Shell of a watertight 20 A cord connector, dropped and hosed down. 25,000 a year. Heights z run from its cord end; 0° points to the hinge.

- Plug: shroud 49.5 mm, key 6 x 4.1 at 180°, reaching 37 down from z 135.5.
- Cover or plug ring: two opposite lugs, 11 wide, from radius 31, pulled down by 120° of turn under ramps 68 across. Gasket face at z 135.8 when locked; 110 N.
- Contact insert: 50 mm flange at z 93.5; two 3.5 x 13 tapping screws, radius 21.8, at 45° and 225°. Its rear, radius 19 at z 74.5, pushes back with 120 N.
- Cover arm: 17 wide, on a 3 x 28 screw at radius 40, z 115.6. Stops at 105° on a flat heel, 4 mm from that axis and facing 45° down and out when shut, with 190 N. Its spring's leg pushes up at radius 29, z 119.3.
- Cord seal: ring squeezed onto a seat at z 10.5, bore 33.5.
- Gland nut: thread 41.5 x 2.5, lip at z 17. Its 1.8 mm sprung pin, radius 23.1, stands out 1.2 and must block unscrewing.

The shell needs toughness, insulation and many features in one piece, so I mould it in PA6. Two halves part along the sides, so the ramps and the raised thread open along the pull. The thread stops on flats at the parting line.

The mouth is 50.4 mm at the ledge and widens by 0.5° draft. The barrel is 55 mm outside, which leaves 1.9 to 2.3 mm of wall, and the keyway gets its own ridge. A rounded lip 1 mm wide stands at z 136.8, so it sinks 1.0 mm into the gasket. The ramps slope 2°, shallow enough to hold by friction.

Two ribs 0.2 mm behind the insert take the plug's push. The hinge sits between two cheeks, and a 2.2 mm web with a gusset stops the arm. The far cheek has a boss for more screw thread. Twelve notches behind the flange have a ramp one way and a square wall the other, so the nut tightens freely and cannot creep back.

The part in build123d (millimetres):

```python
"""Housing."""

from math import acos, asin, atan, cos, degrees, hypot, radians, sin, tan
from build123d import *

DRAFT = 0.5
PLAY = 0.2
EDGE = 0.4
UP = (Align.CENTER, Align.CENTER, Align.MIN)
OUTWARD = (Align.MIN, Align.CENTER)
MOUTH_D = 50.4
KEYWAY_W, KEYWAY_R = 7, 29.5
RIM_Z = 136.8
LEDGE_Z = 93.5
LIP_W = 1
LIP_H = 1.3
LIP_BACK = 0.6
RAMP_D, RAMP_Z, RAMP_ANGLE, RAMP_START, TWIST, STOP_Z = 68, 132.6, 2, 15, 120, 130.4
LUG_R = 31
LUG_W = 11
BARREL_R, BARREL_Z, FLANGE_R, FLANGE_Z = 27.5, 89, 25.4, 17
THREAD_D, THREAD_PITCH, THREAD_PLAY = 41.5, 2.5, 0.4  # ISO 68-1 form: the nut has the basic profile, the housing is smaller by the play
SPIGOT_D, THREAD_FLATS, THREAD_Z, THREAD_TURNS = 38.4, 38.8, 3.6, 4
FLARE = [(24.7, 19.2), (22.2, 22.4), (21.2, 27)]
WAIST, GRIP_LOW, GRIP_MID, GRIP_TOP, PANEL_TOP = (21, 33), (22.1, 53), (23.4, 67), (25, 81.6), (25.9, 88.6)
NECK = [(25, 85), (25.6, 87), (27, BARREL_Z)]
BORDER_DEPTH, PANEL_DEPTH, STEP_Z, BEVEL = 0.45, 1.2, 82, 25
BORDER, BORDER_CORNER = [(-10, 82.5), (-9, 81.3), (-6.8, 62.2), (6.1, 57.4), (9, 81.3), (10, 82.5)], 4
PANEL, PANEL_CORNER = [(-7, 91), (-4.4, 63.8), (3.9, 60.7), (7, 91)], 1.6
RIDGE_R, RIDGE_W, RIDGE_ROUND, RIDGE_BLEND, RIDGE_RISE = 33, 12, 2.5, 1.5, 3.5
SEAT_D = 33.5
SEAT_BORE = 27
SEAT_Z = 10.5
ROOM = [(16.7, 13), (16.8, 18), (18.3, 20), (18.5, 36), (19.1, 53), (22.2, 86), (23.7, 91), (23.8, LEDGE_Z)]  # wiring room
FIXING_R = 21.8
FIXING_ANGLE = 45
BOSS_D = 7
BOSS_CORE = 18.5
FIXING_D = 3.5
REST_R, REST_W = 17.4, 1.4  # ribs behind the contact insert take the push of the plug
NOTCHES, NOTCH_W, NOTCH_DEPTH, NOTCH_L, NOTCH_RAMP = 12, 2.4, 1.4, 8, 6  # ratchet for the lock pin, behind the flange
HINGE_X, HINGE_Z, HEAD_BORE, HEAD_DEPTH = 40, 115.6, 5.4, 2.2
HINGE_D = 3
HINGE_L = 28
HINGE_BOSS = 6.5  # on the far cheek, for two diameters of thread
BRACKET_W, RECESS_DEPTH, EYE_R = 27, 1.3, 4.6
CHEEK = [(23, 121.3), (46.4, 121.3), (44, 111.3), (30.2, 103.8), (30.2, 92.2), (23, 89.4)]
RECESS = [(25.7, 119.2), (37.6, 119.2), (39.5, 111.3), (28.2, 105.2), (28.2, 93.5), (25.7, 92.5)]
OPEN_ANGLE, WEB_T, WEB_DROP, SPRING_LEDGE_X, SPRING_LEDGE_T = 105, 2.2, 4.5, 32, 1.3  # opening stop and spring seat
WIRE_D = 0.9
COIL_R = 3.7
FIXED_LEG = 11
COVER_Z = 127
COVER_R = 39.5
COVER_H = 16
ARM_W = 17
KNUCKLE_R = 4
HEEL_ANGLE = 45
CAP_FLOOR = 2
OVERLAP = 4
BODY_L = 13
LOCK_R = 23.1
SLOPE = tan(radians(DRAFT))
LUG_ANGLE = degrees(atan(LUG_W / 2 / LUG_R) + asin(RIDGE_W / 2 / hypot(LUG_R, LUG_W / 2)))  # locked against the ridge
RAMP_END = Vector(LUG_R, LUG_W / 2).rotate(Axis.Z, LUG_ANGLE + TWIST).Y  # where the freed lug stops
LEG_TOP = COIL_R + WIRE_D / 2
SLEEVE_Z = LEDGE_Z - OVERLAP - BODY_L


def outline(points):
    """A polygon that faces its sketch's normal, whichever way the points run."""
    area = sum(a[0] * b[1] - a[1] * b[0] for a, b in zip(points, [*points[1:], points[0]]))
    with BuildSketch() as shape:
        Polygon(*(points if area > 0 else points[::-1]), align=None)
    return shape.sketch


def turned(points):
    """The solid of (radius, z) points about Z."""
    with BuildPart() as body:
        with BuildSketch(Plane.XZ):
            add(outline(points))
        revolve()
    return body.part


def grip_panel(points, depth, corner):
    """A shield with sloping sides, sunk by depth into the grip, front and back."""
    base = Plane.XZ.offset(WAIST[0] - 1.5)
    with BuildPart() as panel:
        with BuildSketch(base) as shield:
            add(outline(points))
            fillet(shield.vertices().sort_by(Axis.Y)[:2], corner)
        extrude(amount=BARREL_R - WAIST[0] + 2)
        draft(panel.faces().filter_by(Axis.Y, reverse=True), base, -BEVEL)
        with BuildSketch(Plane.XZ):
            with BuildLine():
                floor = ThreePointArc(*[(r - depth, z) for r, z in (GRIP_LOW, GRIP_MID, PANEL_TOP)])
                Polyline(floor @ 1, (RIDGE_R - depth, BARREL_Z + 0.5), (RIDGE_R, GRIP_LOW[1]), floor @ 0)
            make_face()
        revolve(mode=Mode.INTERSECT)
    return [panel.part, panel.part.mirror(Plane.XZ)]


def bayonet():
    """Two ramps, half a turn apart, and the stop that finds the gaps between them."""
    top, rise = RIM_Z - LIP_H, COVER_R * SLOPE
    with BuildPart() as ramp:
        with BuildSketch(Plane.XY.offset(top)):
            with Locations((-RAMP_START, PLAY - RAMP_END)):
                Rectangle(RAMP_D, RAMP_D, align=Align.MIN)
            Circle(RAMP_D / 2, mode=Mode.INTERSECT)
            Circle(MOUTH_D / 2, mode=Mode.SUBTRACT)
        extrude(amount=STOP_Z - top)
        with BuildSketch(Pos(Z=RAMP_Z) * Rot(Y=RAMP_ANGLE) * Plane.YZ.location):
            add(outline([(0, 0), (COVER_R, rise), (COVER_R, COVER_H), (-COVER_R, COVER_H), (-COVER_R, rise)]))
        extrude(amount=COVER_R, both=True, mode=Mode.INTERSECT)
    with BuildPart() as stop:
        with BuildSketch(Plane.XY.offset(top)):
            Rectangle(RAMP_D, RAMP_END, align=(Align.MAX, Align.MIN))
            Circle(RAMP_D / 2, mode=Mode.INTERSECT)
        extrude(amount=STOP_Z - top)
    return [ramp.part, Rot(Z=180) * ramp.part, stop.part]


def sealing_lip():
    """A rounded lip that runs out round the keyway on two tangents, so that the turning gasket slides along it."""
    r, corner = MOUTH_D / 2, Vector(-KEYWAY_R, KEYWAY_W / 2)
    touch = (corner.normalized() * r).rotate(Axis.Z, -degrees(acos(r / corner.length)))
    with BuildSketch() as track:
        with BuildLine():
            arc = ThreePointArc(touch, (r, 0), (touch.X, -touch.Y))
            Polyline(arc @ 1, (corner.X, -corner.Y), corner, touch)
        make_face()
    with BuildPart() as lip:
        with BuildSketch(Plane.XY.offset(RIM_Z)):
            offset(track.sketch, LIP_BACK + LIP_W, mode=Mode.ADD)
            offset(track.sketch, LIP_BACK, mode=Mode.SUBTRACT)
        extrude(amount=-LIP_H, dir=(0, 0, 1))
        fillet(lip.edges().group_by(Axis.Z)[-1], EDGE)
    return lip.part


def ridge():
    with BuildPart() as rib:
        with BuildSketch(Plane.XZ) as side:
            add(outline([(-MOUTH_D / 2, BARREL_Z - 1), (-RIDGE_R, BARREL_Z + RIDGE_RISE), (-RIDGE_R, RAMP_Z + 1), (-MOUTH_D / 2, RAMP_Z + 1)]))
            fillet(side.vertices().sort_by(Axis.Y)[1], RIDGE_ROUND + 1)
        extrude(amount=RIDGE_W / 2, both=True)
        flanks = rib.faces().filter_by(Axis.Y).edges()
        fillet([e for e in flanks if e.center().X < -BARREL_R and e.center().Z < RAMP_Z], RIDGE_ROUND)
    return rib.part


def cheek_gap():
    with BuildPart() as gap:
        with BuildSketch(Plane.XY.offset(BARREL_Z + 0.5)):
            add(outline([(CHEEK[0][0] + run, side * ((ARM_W + PLAY) / 2 + run * SLOPE)) for run, side in ((0, 1), (0, -1), (50, -1), (50, 1))]))
        extrude(amount=COVER_Z - BARREL_Z - 4)
    return gap.part


def bracket():
    lean = radians(HEEL_ANGLE + OPEN_ANGLE)
    stop = [(HINGE_X + (KNUCKLE_R - drop * sin(lean)) / cos(lean), HINGE_Z - drop) for drop in (WEB_DROP, WEB_DROP + WEB_T)]
    root, ledge = CHEEK[0][0], HINGE_Z + LEG_TOP
    with BuildPart() as cheeks:
        with BuildSketch(Plane.XZ) as side:
            add(outline(CHEEK))
            fillet(side.vertices().sort_by(Axis.X)[-2], EYE_R)
            fillet([v for v in side.vertices() if (round(v.X, 1), round(v.Y, 1)) in CHEEK[1:5]], 1.5)
        extrude(amount=BRACKET_W / 2, both=True, taper=DRAFT)
        chamfer(cheeks.faces().filter_by(Axis.Y).edges(), EDGE)
        with BuildSketch(Plane.XZ.offset(BRACKET_W / 2)):
            add(outline(RECESS))
            with Locations((HINGE_X, HINGE_Z)):
                Circle(EYE_R, mode=Mode.SUBTRACT)
        recess = extrude(amount=-RECESS_DEPTH, taper=BEVEL, mode=Mode.PRIVATE)
        add([recess, recess.mirror(Plane.XZ)], mode=Mode.SUBTRACT)
        with BuildPart(mode=Mode.SUBTRACT):  # the gap leaves a gusset under the opening stop
            add(cheek_gap())
            with BuildSketch(Plane.YZ.offset(root)):
                Rectangle(WEB_T, stop[1][1] + EDGE, align=(Align.CENTER, Align.MIN))
            extrude(amount=stop[0][0] - root, taper=DRAFT, mode=Mode.SUBTRACT)
        with BuildSketch(Plane.XZ):  # opening stop, and ledge over the spring's leg
            add(outline([(root, stop[0][1] + PLAY), *stop, (root, stop[1][1] - PLAY)]))
            seat = [(x, ledge + (x - HINGE_X + FIXED_LEG) * SLOPE) for x in (root, SPRING_LEDGE_X)]
            add(outline([*seat, (SPRING_LEDGE_X, ledge + SPRING_LEDGE_T), (root, ledge + SPRING_LEDGE_T + PLAY)]))
        extrude(amount=ARM_W / 2 + 1, both=True)
        with BuildSketch(Plane.XZ.offset(-BRACKET_W / 2)):
            with Locations((HINGE_X, HINGE_Z)):
                Circle(HINGE_BOSS / 2)
        extrude(amount=BRACKET_W - HEAD_DEPTH - HINGE_L - PLAY, taper=4 * DRAFT)
        with Locations(Plane.XZ.offset(BRACKET_W / 2) * Pos(HINGE_X, HINGE_Z)):
            CounterBoreHole((HINGE_D + PLAY) / 2, HEAD_BORE / 2, HEAD_DEPTH, BRACKET_W / 2)
            Hole(0.4 * HINGE_D)
    return cheeks.part


def rear_thread():
    """A raised thread with flanks of 30 degrees, which runs out on a flat at each side, where the mould parts."""
    crest, root, half = (THREAD_D - THREAD_PLAY) / 2, SPIGOT_D / 2 - PLAY, THREAD_PITCH / 16
    foot = half + (crest - root) * tan(radians(30))
    with BuildPart() as rib:
        with BuildLine():
            Helix(THREAD_PITCH, THREAD_PITCH / 2, crest)
        with BuildSketch(Plane.XZ):
            add(outline([(root, -foot), (crest, -half), (crest, half), (root, foot)]))
        sweep(is_frenet=True)
        Box(THREAD_FLATS, 2 * THREAD_D, THREAD_D, mode=Mode.INTERSECT)
    return [Pos(Z=THREAD_Z + k * THREAD_PITCH / 2) * Rot(Z=180 * k) * rib.part for k in range(2 * THREAD_TURNS)]


def lock_notches():
    """Each has a square wall against unscrewing and a ramp the other way; they reach back to the end of the spigot."""
    half = NOTCH_L / 2
    with BuildPart() as notch:
        with BuildSketch(Plane.YZ):
            add(outline([(-half, 0), (half, 0), (half, FLANGE_Z), (half - NOTCH_RAMP, FLANGE_Z + NOTCH_DEPTH), (-half, FLANGE_Z + NOTCH_DEPTH)]))
        extrude(amount=FLANGE_R)
        add(ring(2 * LOCK_R + NOTCH_W, 2 * LOCK_R - NOTCH_W, 2 * FLANGE_Z), mode=Mode.INTERSECT)
    return [Rot(Z=k * 360 / NOTCHES) * notch.part for k in range(NOTCHES)]


def ring(outside, bore, height):
    with BuildPart() as body:
        Cylinder(outside / 2, height, align=UP)
        Hole(bore / 2)
    return body.part


spigot, depth, rest = SPIGOT_D / 2, RIM_Z - LEDGE_Z, SLEEVE_Z - CAP_FLOOR - PLAY
step = (GRIP_TOP[0] - BORDER_DEPTH + 0.2, STEP_Z)
with BuildPart() as housing:
    with BuildSketch(Plane.XZ):
        with BuildLine():
            Polyline((0, 0), (spigot - 0.5, 0), (spigot, 0.5), (spigot, FLANGE_Z), (FLARE[0][0], FLANGE_Z + 0.1))
            ThreePointArc((FLARE[0][0], FLANGE_Z + 0.1), (FLANGE_R, FLANGE_Z + 1), FLARE[0])
            ThreePointArc(*FLARE)
            ThreePointArc(FLARE[2], WAIST, GRIP_LOW)
            ThreePointArc(GRIP_LOW, GRIP_MID, GRIP_TOP)
            Polyline(GRIP_TOP, step, NECK[0])
            ThreePointArc(*NECK)
            Polyline(NECK[2], (BARREL_R, BARREL_Z + 0.5), (BARREL_R, RIM_Z - LIP_H), (0, RIM_Z - LIP_H), (0, 0))
        make_face()
    revolve()
    add(grip_panel(BORDER, BORDER_DEPTH, BORDER_CORNER), mode=Mode.SUBTRACT)
    add(grip_panel(PANEL, PANEL_DEPTH, PANEL_CORNER), mode=Mode.SUBTRACT)
    add(ridge())
    roots = housing.edges().filter_by(Axis.Z).filter_by_position(Axis.X, -BARREL_R, -MOUTH_D / 2)
    fillet(roots, RIDGE_BLEND)
    add([*bayonet(), sealing_lip(), bracket()])
    with BuildSketch(Plane.XY.offset(RIM_Z)):  # mouth and keyway
        Circle(MOUTH_D / 2)
        Rectangle(KEYWAY_R, KEYWAY_W, rotation=180, align=OUTWARD)
        offset(amount=depth * SLOPE, kind=Kind.INTERSECTION)
    extrude(amount=-depth, taper=DRAFT, mode=Mode.SUBTRACT)
    with BuildPart(mode=Mode.SUBTRACT):  # grommet seat and wiring room, less the screw bosses and ribs
        add(turned([(0, 0), (SEAT_D / 2 + SEAT_Z * SLOPE, 0), (SEAT_D / 2, SEAT_Z), (SEAT_BORE / 2, SEAT_Z), (SEAT_BORE / 2, ROOM[0][1]),
                    *ROOM, (0, LEDGE_Z)]))
        with BuildSketch(Plane.XY.offset(FLANGE_Z)) as bosses:
            foot = BOSS_D + 2 * (LEDGE_Z - FLANGE_Z) * SLOPE
            with PolarLocations(FIXING_R - foot / 2, 2, FIXING_ANGLE):
                Rectangle(2 * foot, foot, align=OUTWARD)
            chamfer(bosses.vertices(), foot / 3.5)
        extrude(amount=LEDGE_Z - FLANGE_Z, taper=DRAFT, mode=Mode.SUBTRACT)
        with BuildSketch(Plane.XY.offset(rest)):
            with PolarLocations(REST_R, 2):
                Rectangle(BARREL_R - REST_R, REST_W, align=OUTWARD)
        extrude(amount=FLANGE_Z - rest, taper=-DRAFT, mode=Mode.SUBTRACT)
    with BuildSketch(Plane.XY.offset(LEDGE_Z)):
        with PolarLocations(FIXING_R, 2, FIXING_ANGLE):
            Circle(0.4 * FIXING_D)
    extrude(amount=-BOSS_CORE, taper=DRAFT, mode=Mode.SUBTRACT)
    add(lock_notches(), mode=Mode.SUBTRACT)
    add(rear_thread())

result = housing.part
```
